Second sheet from the top of a flying wing's 38 mm glued stack, filling 26 to 32 mm above the belly. Positions x/y in mm from the nose, mirrored.

Leading edge: swept 32°, half ellipse 32 deep, to y 615.5. Hinge: from x 388, swept 20°. End at three quarters chord; within y 62 run to the rear edge, 358/25 sloping towards 388/165.

- Equipment opening: 77/70, 98/85, 122/85, 131/76, 160/76, 204/32, 272/32; balance weights 40 wide ahead, from x 34.
- Clamp plate 46 x 48, centred at x 304, 1 mm below this top. Spacers, 6 mm: 288/17, 320/17, inserted from above.
- Servo at heights 26–38, output outboard, parallel to the hinge; from 351/361 case 17 ahead, 6 aft, 17 inboard, 7 outboard; ears 32 overall, 0–2.5 outboard; 14 mm arm, 14.5 outboard, swings ±45°.
- Plug pair 28 x 4, swept 30°, centred 205/129, 4.5 deep.
- Dowels, 5 mm: 420/560.

Twenty yearly.

All the partial-depth cuts face up and the leading edge narrows upwards, so one set-up from above does the whole sheet. It is routed from 6 mm extruded polystyrene.

The servo's pocket goes right through, so that the case rests on the sheet below. It follows the case and the ears' faces with 0.5 mm of play, which locates the servo by its ears; the ears' ends have 1 mm. Beyond the output it opens into a well 21 mm wide for the swinging arm.

The clamp plate's seat is 1 mm deep and 49 mm wide, and opens forward into the equipment bay so that leads can pass. The spacer holes are 6.2 mm with a 1 mm lead-in, since the spacers are pushed in from above with glue on them. The plug's pocket is 4.6 mm wide and 4.6 mm deep, and leaves 1.4 mm of foam beneath.

The model, in CadQuery:

```python
"""Layer 5."""

from math import cos, radians, sin, tan
import cadquery as cq

RIGHT, LEFT = 1, -1
SIDES = (RIGHT, LEFT)
SPAN = 1245
SHEET = {1: 6, 2: 6, 3: 7, 4: 7, 5: 6, 6: 6}  # the layers' thicknesses, from the belly up
STEP = {1: 0.5, 2: 0.75, 5: 0.75, 6: 0.5}  # part of the chord at which a layer ends
NOSE_SWEEP, HINGE_SWEEP = 32, 20
ROOT_CHORD = 388  # nose to where the two hinge lines meet
NOSE_ROUND = 32  # depth of the leading edge's half ellipse
REAR, MOUNT_W = 358, 50  # the flat for the motor bracket
TONGUE_W = 124  # layers 1, 2, 5 and 6 run aft as a tongue
NOTCH_X, NOTCH_Y, ELEVON_Y = 388, 165, 172  # the propeller's notch: its front corner, and its side at the hinge
CORNER = 3.5  # inside corners of the routed outlines
SMALL_CORNER = 1.6  # inside corners of the small pockets
DOWEL_HOLE = 5.1
DOWELS = [(420, side * 560) for side in SIDES]
NOOK_X, NOOK_W = 34, 48  # the balance weights' room in the nose, through layers 2 to 5, is open to the bay and takes ten
FIN_T, FIN_H = 7, 120
BAY = ((77, 70), (98, 85), (122, 85), (131, 76), (160, 76), (204, 32), (272, 32))  # the right half, from the front; widest for fingers at the battery's ends
BAY_CORNER = 6
LEAD_IN = 1  # at the spacers' holes
HINGE_GAP = 1.6
ROD_S = 158
SERVO_U = -159
SERVO_L = 23
SERVO_AXIS = 6
SERVO_UP, SERVO_DOWN = 7, 17  # case above and below the ears
EARS_L = 32
EARS_T = 2.5
COLLAR_H = 4
ARM_T = 1.5
ARM_HUB_H = 3.7
SERVO_LEAD_X = 14  # the lead leaves the case's floor this far ahead of the output
SERVO_PLAY, WELL_W, WELL_END = 0.5, 21, 18  # the pocket, and the well in which the arm swings
SLIT_SWEEP = 30
JOINER_Y, JOINER_L, JOINER_W, JOINER_DEPTH = 129, 33, 4.6, 10.6  # the pocket in which the plug pair stands on edge; its depth is from the top of the stack
BOLTS = [(x, side * 17) for x in (288, 320) for side in SIDES]
SPACER_L = 25
SPACER_HOLE = 6.2
CLAMP_X, CLAMP_L, CLAMP_W, CLAMP_CORNER, CLAMP_PLAY = 304, 46, 48, 4, 0.5
TIP = SPAN / 2 - FIN_T
STACK = sum(SHEET.values())
MID = FIN_H / 2
UNDER = {n: MID - STACK / 2 + sum(SHEET[k] for k in range(1, n)) for n in range(1, 8)}  # height of each layer's underside above the fins' lower edges, which lie 41 below the belly
CLAMP_Z = UNDER[2] + SPACER_L
CLAMP_SINK = UNDER[6] - CLAMP_Z  # depth of its seat in layer 5
ARM_Z = SERVO_UP + COLLAR_H + 0.5 + ARM_HUB_H - ARM_T / 2  # the arm's middle plane, on the servo


def leading_x(y):
    return abs(y) * tan(radians(NOSE_SWEEP))


def hinge_x(y):
    return ROOT_CHORD + abs(y) * tan(radians(HINGE_SWEEP))


def step_x(y, layer):
    return leading_x(y) + STEP[layer] * (hinge_x(y) - leading_x(y))


def rear_x(y):
    return REAR + (NOTCH_X - REAR) * (abs(y) - MOUNT_W / 2) / (NOTCH_Y - MOUNT_W / 2)


def hinge_frame(side):
    """On the hinge at the elevon's root: x aft and square to the hinge, y along it."""
    return cq.Location((hinge_x(ELEVON_Y), side * ELEVON_Y, 0), (0, 0, -side * HINGE_SWEEP)) * cq.Location((HINGE_GAP / 2, 0, 0))


def spot(side, u, s):
    x, y, _ = (hinge_frame(side) * cq.Location((u, side * s, 0))).toTuple()[0]
    return x, y


def slit_spot(side, y):
    """On the servo lead's slit, in the sheet above: the point that lies y from the centreline."""
    x0, y0 = spot(RIGHT, SERVO_U - SERVO_LEAD_X, ROD_S - ARM_Z - SERVO_DOWN)
    return x0 + (y - y0) * tan(radians(SLIT_SWEEP)), side * y


def both_halves(half):
    return [*half, *[(x, -y, *r) for x, y, *r in reversed(half) if y]]


def outline(points):
    """A polygon; a corner (x, y, r) is rounded."""
    corners = [p[:2] for p in points]
    shape = cq.Sketch().polygon(corners + corners[:1])
    for x, y, *radius in points:
        if radius:
            shape = shape.reset().vertices(cq.selectors.NearestToPointSelector((x, y, 0))).fillet(radius[0])
    return shape.reset()


def layer_plan(layer, ahead=0):
    """A layer's outline, with its leading edge moved ahead by that much."""
    tongue = TONGUE_W / 2
    half = [(-ahead, 0), (leading_x(TIP) - ahead, TIP),
            (step_x(TIP, layer), TIP), (step_x(tongue, layer), tongue, CORNER),
            (rear_x(tongue), tongue), (REAR, MOUNT_W / 2, CORNER)]
    return outline(both_halves(half))


def bay_plan():
    """The bay, with the trim weights' room ahead of it."""
    half = [(NOOK_X, NOOK_W / 2, CORNER), (BAY[0][0], NOOK_W / 2, CORNER)]
    half += [(x, y, BAY_CORNER) for x, y in BAY]
    return outline(both_halves(half))


def servo_pocket_plan(side):
    """The servo lies on its side with its output aft and outboard: case, ears and the arm's well."""
    front, back = SERVO_AXIS - SERVO_L - SERVO_PLAY, SERVO_AXIS + SERVO_PLAY
    ear = (EARS_L - SERVO_L) / 2 + SERVO_PLAY
    low, ear_low, ear_high, high = -SERVO_DOWN - SERVO_PLAY, -SERVO_PLAY, EARS_T + SERVO_PLAY, SERVO_UP + SERVO_PLAY
    r = SMALL_CORNER
    corners = [(front, low, r), (back, low, r), (back, ear_low), (back + ear, ear_low, r), (back + ear, ear_high, r), (back, ear_high),
               (back, high), (WELL_W / 2, high, r), (WELL_W / 2, WELL_END, r), (-WELL_W / 2, WELL_END, r), (-WELL_W / 2, high),
               (front, high, r), (front, ear_high), (front - ear, ear_high, r), (front - ear, ear_low, r), (front, ear_low)]
    return outline([(*spot(side, SERVO_U + u, ROD_S - ARM_Z + z), *radius) for u, z, *radius in corners])


def slit_frame(side, y):
    """On the slit: x points along it toward the servo."""
    return cq.Location((*slit_spot(side, y), 0), (0, 0, side * (90 - SLIT_SWEEP)))


def shaped_sheet(layer):
    """A layer's outline with its share of the rounded leading edge and the dowels' holes; z = 0 is its underside."""
    sheet = cq.Workplane("XY").placeSketch(layer_plan(layer, ahead=5)).extrude(SHEET[layer])
    nose = cq.Sketch().rect(2 * NOSE_ROUND, 2 * STACK).push([(NOSE_ROUND, 0)]).ellipse(NOSE_ROUND, STACK / 2, mode="s").reset()
    for side in SIDES:
        sweep = radians(side * NOSE_SWEEP)
        plane = cq.Plane(origin=(0, 0, MID - UNDER[layer]), xDir=(cos(sweep), -sin(sweep), 0), normal=(sin(sweep), cos(sweep), 0))
        sheet = sheet.cut(cq.Workplane(plane).placeSketch(nose).extrude(SPAN, both=True))
    return sheet.cut(cq.Workplane("XY").pushPoints(DOWELS).circle(DOWEL_HOLE / 2).extrude(SHEET[layer]))


def clamp_seat_plan():
    """It opens into the bay, for the motor leads"""
    front, back = BAY[-1][0] - 2 * CLAMP_CORNER, CLAMP_X + CLAMP_L / 2 + CLAMP_PLAY
    seat = cq.Sketch().rect(back - front, CLAMP_W + 2 * CLAMP_PLAY).vertices().fillet(CLAMP_CORNER).reset()
    return seat.moved(cq.Location(((front + back) / 2, 0, 0)))


def joiner_pocket_plan(side):
    pocket = cq.Sketch().rect(JOINER_L, JOINER_W).vertices().fillet(SMALL_CORNER).reset()
    return pocket.moved(slit_frame(side, JOINER_Y))


top = cq.Workplane("XY", origin=(0, 0, SHEET[5]))

layer = shaped_sheet(5)
layer = layer.cut(cq.Workplane("XY").placeSketch(bay_plan()).extrude(SHEET[5]))
layer = layer.cut(top.placeSketch(clamp_seat_plan()).extrude(-CLAMP_SINK))
for side in SIDES:
    layer = layer.cut(cq.Workplane("XY").placeSketch(servo_pocket_plan(side)).extrude(SHEET[5]))
    layer = layer.cut(top.placeSketch(joiner_pocket_plan(side)).extrude(SHEET[6] - JOINER_DEPTH))

result = (
    layer.copyWorkplane(cq.Workplane("XY", origin=(0, 0, SHEET[5] - CLAMP_SINK)))
    .pushPoints(BOLTS)
    .cskHole(SPACER_HOLE, SPACER_HOLE + 2 * LEAD_IN, 90)
)
```
